Design the swinging plate that shares one end's load between a drive wheel and two castors under a lifting robot; 240 are needed a year. From the middle of its pivot axle (x across, y towards the robot's centre), the castors stand at (±250, -150), each with a 110 x 110 mm top plate and M10 holes 80 mm square; their wheels trail 35 mm from the swivel axis. The drive unit stands on two 30 x 70 mm risers at (-245, 168) and (-55, 168), with its wheel at (-150, 300); at the plate's level a leg turning with the wheel sweeps a radius of 95 mm. The axle lies on the plate's top, with M10 screws at x = ±40 and ±120. Pivot seats leave 330 mm between them from y = -75 to 105. The lift's guide stops, 36 mm across, come down beside the plate at (±230, -70) and (±230, 100). The wheel carries 3.4 kN and each castor 3.4 kN, or 7.8 kN if the other hangs free.

All the neighbours meet either a flat top or a flat underside, so a single plate does the job: 20 mm S355, laser-cut, then drilled and tapped in a jig after the risers are welded on, so that heat does not shift the holes.

The stem is 310 mm wide and passes between the seats with 10 mm on each side. Behind them it spreads to 610 mm, just covering both castor plates. The worst case is one castor taking 7.8 kN with its wheel swung outward, 95 + 35 = 130 mm out from the stem: 7,800 x 130 / (110 x 20²/6) = 138 MPa, against a yield strength of 345 MPa for S355 of this thickness.

Towards the wheel, the plate narrows to a 160 mm neck: 3,400 x 175 / (160 x 20²/6) = 56 MPa. The head leaves about 8 mm or more round the risers for their welds. A bite of 108 mm radius about the wheel's steering axis clears the turning leg by 13 mm. The castor threads go through the full 20 mm.

The model, in build123d:

```python
"""Rocker of the robot's rear end. The origin is the robot's centre, so the pivot axle's middle is at x = 0, y = -665; the plate's underside is z = 0."""

from functools import cache
from build123d import *

PIVOT_Y = 665
ROCKER_T = 20
ROCKER_STEM = 310
ROCKER_R = 10
ROCKER_NECK_X, ROCKER_WELL, WELD_LAND = 5, 108, 8
RISER = (30, 70)
RISER_AT = (95, -132)
AXLE_SCREW_XS = (-120, -40, 40, 120)
CASTOR_AT = (250, 815)
CASTOR_PLATE, CASTOR_HOLES = (110, 110, 8), (40, 40)
MODULE_AT = (-150, -365)
JACK_AT = (230, 650)
FRAME = (570, 220, 35)
CLEAR = {3: 3.4, 4: 4.5, 5: 5.5, 6: 6.6, 8: 9, 10: 11, 12: 13.5}
UP = (Align.CENTER, Align.CENTER, Align.MIN)
CUT = Mode.SUBTRACT
CENTRE = [(0, 0)]


def corners(x, y):
    return [(-x, -y), (x, -y), (x, y), (-x, y)]


def pair(x, y):
    return [(-x, y), (x, y)]


def about(centres, points):
    return [(cx + x, cy + y) for cx, cy in centres for x, y in points]


def rod(d, z0, z1, at=CENTRE, plane=Plane.XY, mode=Mode.ADD):
    with Locations(*[plane * Pos(x, y, min(z0, z1)) for x, y in at]):
        Cylinder(d / 2, abs(z1 - z0), align=UP, mode=mode)


def drill(d, z0, z1, at=CENTRE, plane=Plane.XY):
    rod(d, z0, z1, at, plane, CUT)


def prism(points, z0, z1, r=0, plane=Plane.XY, mode=Mode.ADD):
    with BuildSketch(plane.offset(z0)) as outline:
        with BuildLine():
            Polyline(*points, close=True)
        make_face()
        if r:
            fillet(outline.vertices(), r)
    extrude(outline.sketch, z1 - z0, dir=plane.z_dir, mode=mode)


REAR_CASTORS = pair(CASTOR_AT[0], -CASTOR_AT[1])
AXLE_SCREWS = [(x, -PIVOT_Y) for x in AXLE_SCREW_XS]
CASTOR_SCREWS = about(REAR_CASTORS, corners(*CASTOR_HOLES))
ROCKER_TAIL = CASTOR_AT[1] + CASTOR_PLATE[1] / 2


def rocker_outline(gap):
    """The plate's edge behind its head, moved outward by gap: from the right of the neck round the castors to the left."""
    stem, wing = ROCKER_STEM / 2 + gap, CASTOR_AT[0] + CASTOR_PLATE[0] / 2 + gap
    neck, waist, tail = FRAME[1] / 2 - JACK_AT[1], CASTOR_PLATE[1] - ROCKER_TAIL + gap, -ROCKER_TAIL - gap
    left = MODULE_AT[0] - RISER_AT[0] - RISER[0] / 2 - WELD_LAND - gap
    return [(ROCKER_NECK_X + gap, neck + gap), (stem, neck + gap), (stem, waist), (wing, waist), (wing, tail),
            (-wing, tail), (-wing, waist), (-stem, waist), (-stem, neck - gap), (left, neck - gap)]


@cache
def make_rocker():
    behind = rocker_outline(0)
    nose = MODULE_AT[1] + RISER_AT[1] + RISER[1] / 2 + WELD_LAND
    with BuildPart() as plate:
        prism([*behind, (behind[-1][0], nose), (ROCKER_NECK_X, nose)], 0, ROCKER_T, ROCKER_R)
        drill(2 * ROCKER_WELL, 0, ROCKER_T, [MODULE_AT])
        drill(10, 0, ROCKER_T, CASTOR_SCREWS)
        drill(CLEAR[10], 0, ROCKER_T, AXLE_SCREWS)
    return plate.part


result = make_rocker()
```
